This panel closes the rear of a dresser case, keeps it square and serves as weight against tipping.

- It must weigh at least 10 kg, as far to the rear as possible.
- Room: 824 between the case sides, 678 high, from 423 to 450 behind the case front. The top must rest on the sides, not on this panel.
- Each side carries two cam bolts, 34 long, at heights 104 and 606, and two 8 x 30 dowels at 72 and 638, entering 18 mm. All lie 434 behind the front.
- Two steel plates that hold a changing tray lie on the rear face. Their 4.2 x 16 screws are 658 up, 200 and 240 either side of the middle. A push on the tray puts about 9 N·m on each plate.
- A wall tie, 2.5 thick, is held at mid-width by 4.2 x 22 screws 618 and 638 up. It pulls rearward with 267 N.
- Yearly need: 20,000.

Weight is wanted here, so a thin sheet in a groove is out. MDF 25 mm thick, at about 750 kg/m³, gives 0.824 x 0.6775 x 0.025 x 750 = 10.5 kg and fits the 27 mm of room. An 18 mm panel would weigh only 7.5 kg.

The thickness also helps the wall tie: its pilots go 20.5 deep and still leave 4.5 of board.

The cam joints lie 9 mm behind the front face, so standard locks for 18 mm board fit. Their bores open forwards, into the empty case, where a screwdriver can turn them.

I make the panel 677.5 high. The missing 0.5 lets the top seat on the sides. It is sawn square, bored in its ends and both faces, and painted; all its edges are covered or at the rear, so none is rounded.

CAD program (CadQuery, mm):

```python
"""Back. y = 0 is its front face, 425 behind the case front; z = 0 is its underside, on the case bottom; x = 0 is mid-width."""

import cadquery as cq

WIDTH, PANEL, BOTTOM_T, OPEN_H = 860, 18, 16, 678
OPEN_W = WIDTH - 2 * PANEL
GRID = 32
JOINT_SET = 72
BACK_T, BACK_GAP = 25, 0.5  # the gap lets the top seat on the sides
BACK_CAM_ZS, BACK_DOWEL_ZS = (JOINT_SET + GRID, OPEN_H - JOINT_SET), (JOINT_SET, OPEN_H - JOINT_SET + GRID)
BASE_T = 21
LEG_H = 150
FOOT_PAD_T = 2
BOX_T = 12
BRACKET_X, BRACKET_PITCH, BRACKET_SPAN = 220, 40, 2 * GRID
ANCHOR_T = 2.5
ANCHOR_SCREW_ZS = (0, 20)
CAM_D = 15
CAM_SET = 34
BOLT_HOLE = 7
CAM_DEPTH, CAM_PLAY = {PANEL: 13.5, BOX_T: 9.5}, 0.2
DOWEL_D = 8
DOWEL_L = 30
DOWEL_IN = 12
SMALL_SCREW_L = 16
ANCHOR_SCREW_L = 22
PILOT = {3.5: 2.5, 4: 2.8, 4.2: 3, 5: 3.5, 8: 6}  # by the screw's diameter
PILOT_L = SMALL_SCREW_L - 1
DOWEL_EDGE = DOWEL_L - DOWEL_IN + 1
BASE_Z = FOOT_PAD_T + LEG_H
BOTTOM_Z = BASE_Z + BASE_T
SIDE_Z = BOTTOM_Z + BOTTOM_T
TOP_Z = SIDE_Z + OPEN_H
BRACKET_Z = TOP_Z + 12
BRACKET_XS = [x + dx * BRACKET_PITCH / 2 for x in (-BRACKET_X, BRACKET_X) for dx in (-1, 1)]
ANCHOR_Z = TOP_Z - 60
HANDS = (-1, 1)


def bore(plane, origin, points, d, depth):
    """Holes square to the plane, along its normal, or against it if depth is negative."""
    return cq.Workplane(plane, origin=origin).pushPoints(points).circle(d / 2).extrude(depth)


back = cq.Workplane("XY").box(OPEN_W, BACK_T, OPEN_H - BACK_GAP, centered=(True, False, False))

# Bolt and dowel holes in the side edges, cam bores in the front
for h in HANDS:
    edge = (h * OPEN_W / 2, 0, 0)
    cam_x = h * (OPEN_W / 2 - CAM_SET)
    back = (
        back.cut(bore("YZ", edge, [(PANEL / 2, z) for z in BACK_CAM_ZS], BOLT_HOLE, -h * CAM_SET))
        .cut(bore("XZ", (0, 0, 0), [(cam_x, z) for z in BACK_CAM_ZS], CAM_D, -(CAM_DEPTH[PANEL] + CAM_PLAY)))
        .cut(bore("YZ", edge, [(PANEL / 2, z) for z in BACK_DOWEL_ZS], DOWEL_D, -h * DOWEL_EDGE))
    )

# Pilot holes in the rear for the brackets and the anchor
rear = (0, BACK_T, 0)
bracket_points = [(x, BRACKET_Z - BRACKET_SPAN / 2 - SIDE_Z) for x in BRACKET_XS]
anchor_points = [(0, ANCHOR_Z + z - SIDE_Z) for z in ANCHOR_SCREW_ZS]
back = back.cut(bore("XZ", rear, bracket_points, PILOT[4.2], PILOT_L))
back = back.cut(bore("XZ", rear, anchor_points, PILOT[4.2], ANCHOR_SCREW_L - ANCHOR_T + 1))

result = back
```
